A 5.5 mm signal lead enters a servo motor's encoder cover under a small screwed-down cap, and this part has to keep water out of that joint and protect five 0.8 mm cores from the edge of a hole that narrows from 6.5 to 5.9 mm through 5.6 mm of cast aluminium. With the hole's centre on the outer face as datum, the cap has a rebate 1.0 mm deep and 1.5 mm wide round a room that runs from y = -8.3 to 4 and is 11.2 mm wide near the front and 7.2 mm at the hole; in front of it, from y = -11.9 to -9.3, an arch of 3.7 mm radius, open below, surrounds the lead, whose axis lies 4.1 mm up. The motor runs at up to 100 °C, and 50,000 of these are needed a year.

Three leaks or hazards lie within a few millimetres: the joint under the cap, the gap round the lead, and the hole's edge. One compression moulding in NBR deals with all of them, and nobody has to line up loose rings.

The flat ring is 1.4 mm wide and 1.25 mm thick. The cap closes on metal, so the 1.0 mm rebate squeezes it by 20%.

In front the ring grows into a bush with a 5.5 mm bore. Its outside radius is 3.99 mm against the arch's 3.7, so 1.24 mm of rubber is pressed into 0.95 mm, or 23%. It is 2.3 mm long and fits inside the arch.

A web across the ring carries a collar, 5.9 mm outside, which drops into the hole with 0.3 mm of play a side at the outer end and next to none at the inner. It reaches 6 mm down, past the inner edge of the metal. Its 0.85 mm wall leaves a 4.2 mm way for the cores.

The model, in CadQuery:

```python
"""Encoder cap seal."""

from math import radians, tan
import cadquery as cq

CABLE_HOLE = 6.5
SEAL = 1.25
SEAL_WIDE = 1.4
BUSH_SQUEEZE, COLLAR_WALL = 0.3, 0.85  # what a bush has over its arch, as a share of the room between arch and cable
ANCHOR_WALL = 1
CAP_DRAFT, ARCH_DRAFT = 1.5, 3.2
SIGNAL_SCREW_X = 7.8
SIGNAL_CABLE = 5.5
SIGNAL_ROOM = [(4.4, -8.3, 0.6), (5.6, -6.8, 0.6), (3.6, -3.4, 2), (3.6, 4, 0.6)]
SIGNAL_BUSH = (3.7, 4.1, -11.9)


def both_sides(half):
    """An outline that is symmetric about Y, from the corners (x, y, radius) of its right half."""
    corners = [*half, *[(-x, y, r) for x, y, r in reversed(half)]]
    points = [(x, y) for x, y, _ in corners]
    sketch = cq.Sketch().polygon([*points, points[0]])
    for x, y, r in corners:
        sketch = sketch.vertices(cq.selectors.NearestToPointSelector((x, y, 0))).fillet(r).reset()
    return sketch.wires().val()


def arch(r, high, front, back):
    """The room of a cable bush along Y: round on top, open to the foot, and with draft at its back."""
    foot = r + high * tan(radians(ARCH_DRAFT))
    top = high + 2 * r
    side = (
        cq.Workplane("YZ")
        .polyline([(front, 0), (back, 0), (back - top * tan(radians(CAP_DRAFT)), top), (front, top)])
        .close()
        .extrude(2 * foot, both=True)
    )
    return (
        cq.Workplane("XZ", origin=(0, front, 0))
        .moveTo(-foot, 0)
        .lineTo(-r, high)
        .threePointArc((0, high + r), (r, high))
        .lineTo(foot, 0)
        .close()
        .extrude(-(back - front + 1))
        .intersect(side)
    )


def cap_seal(room, bush, cable, collar, web, deep):
    """A ring for a cap's rebate, with the bush that the cap squeezes round the cable. A web carries the collar that lines the cores' way into the motor."""
    arch_r, cable_high, front = bush
    back = room[0][1] - ANCHOR_WALL
    outline = both_sides(room)
    inside = cq.Workplane("XY").add(outline).toPending().extrude(SEAL)
    ring = cq.Workplane("XY").add(outline).toPending().offset2D(SEAL_WIDE).extrude(SEAL).cut(inside)
    cable_way = cq.Workplane("XZ", origin=(0, back, cable_high)).circle(cable / 2).extrude(back - front)
    top = cq.Workplane("XY", origin=(0, 0, SEAL))
    return (
        ring.union(cq.Workplane("XY").rect(*web).extrude(SEAL))
        .union(arch(arch_r + BUSH_SQUEEZE * (arch_r - cable / 2), cable_high, front + 0.3, back))
        .cut(cable_way)
        .union(top.circle(collar / 2).extrude(-SEAL - deep))
        .cut(top.circle(collar / 2 - COLLAR_WALL).extrude(-SEAL - deep))
    )


collar, web = CABLE_HOLE - 0.6, (SIGNAL_SCREW_X + 1, 4)

result = cap_seal(SIGNAL_ROOM, SIGNAL_BUSH, SIGNAL_CABLE, collar, web, 6)
```
